A robot's claw opens and shuts when a stainless M8 screw drives this part along its axis, and the part swings one crank on each side. Taking the screw's axis as centre, the 5 mm crank pins lie 14 to 15.6 mm out to each side and shift between those limits over the stroke of 19 mm. The cranks' inner faces are 9 mm above and below the axis, and their rounded ends come within 8.5 mm of it sideways. Two fixed plates, 12.2 mm above and below, run along the whole stroke and may be used to stop rotation. The screw pushes with 1,000 N, at most 1,650 N, at 4 mm/s, with grease but open to dust and rain. One claw needs one; 60 a year.

It is thread, slide and fork at once, all rubbing on steel or aluminium, so it is milled from phosphor bronze.

The M8 thread runs through the full 16 mm length. On each side an open fork, 5.1 mm wide, takes the crank pin. The fork's end allows the pin in to 13.5 mm from the axis, 0.5 mm more than it needs, so the sideways shift is free. At the peak each pin bears 825 N / (5 × 17.8 mm) = 9 MPa.

The height changes across the part. The forks are 17.8 mm high and slip between the cranks with 0.1 mm above and below. The middle is 24.2 mm high and slides between the fixed plates with the same play, which keeps the nut from turning with the screw. This taller part is only 14 mm wide, so it stays 1.5 mm clear of the cranks' ends.

CAD program (CadQuery, mm):

```python
"""Grip nut."""

import cadquery as cq

LINK_Z = 9
PIN_D = 5
PALM_HALF = 12.2
NUT_L = 16

result = (
    cq.Workplane("XY")
    .box(NUT_L, 40, 2 * (LINK_Z - 0.1))
    .union(cq.Workplane("XY").box(NUT_L, 14, 2 * (PALM_HALF - 0.1)))
    # forks for the crank pins
    .faces(">Z")
    .workplane(origin=(0, 0, 0))
    .pushPoints([(0, 20), (0, -20)])
    .slot2D(13 + PIN_D + 0.1, PIN_D + 0.1, 90)
    .cutThruAll()
    .faces(">X")
    .workplane(origin=(0, 0, 0))
    .hole(8)
)
```
